- One of two opposite hammers in an impact wrench. It must catch a jaw of the output shaft in either direction when rocked in, and let it pass when rocked out.
- Datum: the tool's axis; the hammer lies above it.
- Pin: 4.01 mm, 13.5 mm above the axis, held in a spinning frame with a window 19.5 mm long.
- Frame bars on both sides, 9.25 to 17.5 mm out, reach 3.7 mm above the axis and stop the rocking. The surrounding bore is 36 mm.
- Jaws: two, 16 mm across their tips, each 42° wide, flanks 3° off radial.
- Cam: 17.8 mm diameter, filling the rear 7 mm of the window. Its notch, 4.2 mm wide, rocks the hammer by turning about 4° each way.
- Blow: 5 kN at about 7 mm radius, some 5 million a year. Greased.
- 4,000 a year.

Millions of 5 kN blows want a hard face on a tough core: 16MnCr5, carburised and ground. The outline is mostly curved, so it starts as an investment casting with no undercut along the pin, and only the working faces are milled.

The shape is symmetrical, with a wing on each side of the pin and an arch between them for the jaws. At 6 degrees of tilt, where the heel meets the frame's bar, the leading wing's corner is 5.8 mm from the axis and overlaps the jaw by 2.2 mm. Tilted the other way, it is at 8.27 mm and clears by 0.27 mm.

The wings are 11.7 mm long and stop 0.6 mm short of the cam. Behind them only a round 4 mm tail reaches down into the notch, 8 mm from the axis. There, 6 degrees of tilt matches 4.1 degrees of cam.

A boss of 4 mm radius leaves 2 mm of steel outside the 4.05 mm bore and still clears the 36 mm bore. The hammer is 19.3 mm long, with 0.1 mm free at each end.

CAD program (CadQuery, mm):

```python
"""Hammer."""

import math
import cadquery as cq

END_PLAY = 0.1
ROOM = 0.6
FRAME_D = 35
WINDOW_L = 19.5
PIVOT_R = 13.5
PIVOT_D = 4
HAMMER_L = WINDOW_L - 2 * END_PLAY
HAMMER_BORE = PIVOT_D + 0.05
PIVOT_BOSS_R, PIVOT_BLEND_R = FRAME_D / 2 - PIVOT_R, 6  # a boss flush with the frame's rim leaves a tough core behind the hammer's pin
WING = [(5.8, 3.1), (9.3, 5.1), (14.8, 5.1)]  # foot and top of the striking face, and heel, from the tool's axis
ARCH_AT, ARCH_R, HAMMER_OUTER, WING_ROOT_R, TAIL_R, TAIL_D, RELIEF_R, RELIEF_ANGLE = 3.1, 6.2, 17.2, 2.2, 8, 4, 1.1, 30
CAM_T = 7
WING_L = HAMMER_L - CAM_T - ROOM
TAIL_AT = HAMMER_L - CAM_T


def polar(radius, angle):
    return radius * math.cos(math.radians(angle)), radius * math.sin(math.radians(angle))


def wing_body():
    """About the tool's axis, untilted: two wings and the pin's boss."""
    left = [(-x, y) for x, y in WING]
    return (
        cq.Workplane("XY")
        .polyline(left[::-1] + WING)
        .threePointArc((0, HAMMER_OUTER), left[2])
        .close()
        .extrude(HAMMER_L)
        .edges("|Z")
        .filter(lambda e: abs(e.Center().x) > WING[1][0] + 1)
        .fillet(0.8)
        .edges("|Z")
        .filter(lambda e: abs(abs(e.Center().x) - WING[1][0]) < 0.01)
        .fillet(WING_ROOT_R)
        .union(cq.Workplane("XY").center(0, PIVOT_R).circle(PIVOT_BOSS_R).extrude(HAMMER_L))
        .edges("|Z")
        .filter(lambda e: e.Center().y > PIVOT_R + 1)
        .fillet(PIVOT_BLEND_R)
    )


def tail_clearance():
    """The room for the cam under the hammer's back, around its round tail between two reliefs."""
    back = ARCH_AT + ARCH_R
    out, up = polar(TAIL_D / 2 + RELIEF_R, RELIEF_ANGLE)
    neck_x, neck_y = polar(TAIL_D / 2, RELIEF_ANGLE)
    relief_y = TAIL_R + up
    edge_x = out + math.sqrt(RELIEF_R**2 - (relief_y - back) ** 2)
    return (
        cq.Workplane("XY", origin=(0, 0, WING_L))
        .moveTo(-FRAME_D, 0)
        .lineTo(-FRAME_D, back)
        .lineTo(-edge_x, back)
        .threePointArc((-out, relief_y + RELIEF_R), (-neck_x, TAIL_R + neck_y))
        .threePointArc((0, TAIL_R - TAIL_D / 2), (neck_x, TAIL_R + neck_y))
        .threePointArc((out, relief_y + RELIEF_R), (edge_x, back))
        .lineTo(FRAME_D, back)
        .lineTo(FRAME_D, 0)
        .close()
        .extrude(HAMMER_L - WING_L)
    )


# the arch that the jaws pass under, and the pin's bore
arch = cq.Workplane("XY").center(0, ARCH_AT).circle(ARCH_R).extrude(TAIL_AT)
bore = cq.Workplane("XY").center(0, PIVOT_R).circle(HAMMER_BORE / 2).extrude(HAMMER_L)

result = wing_body().cut(tail_clearance()).cut(arch).cut(bore)
```
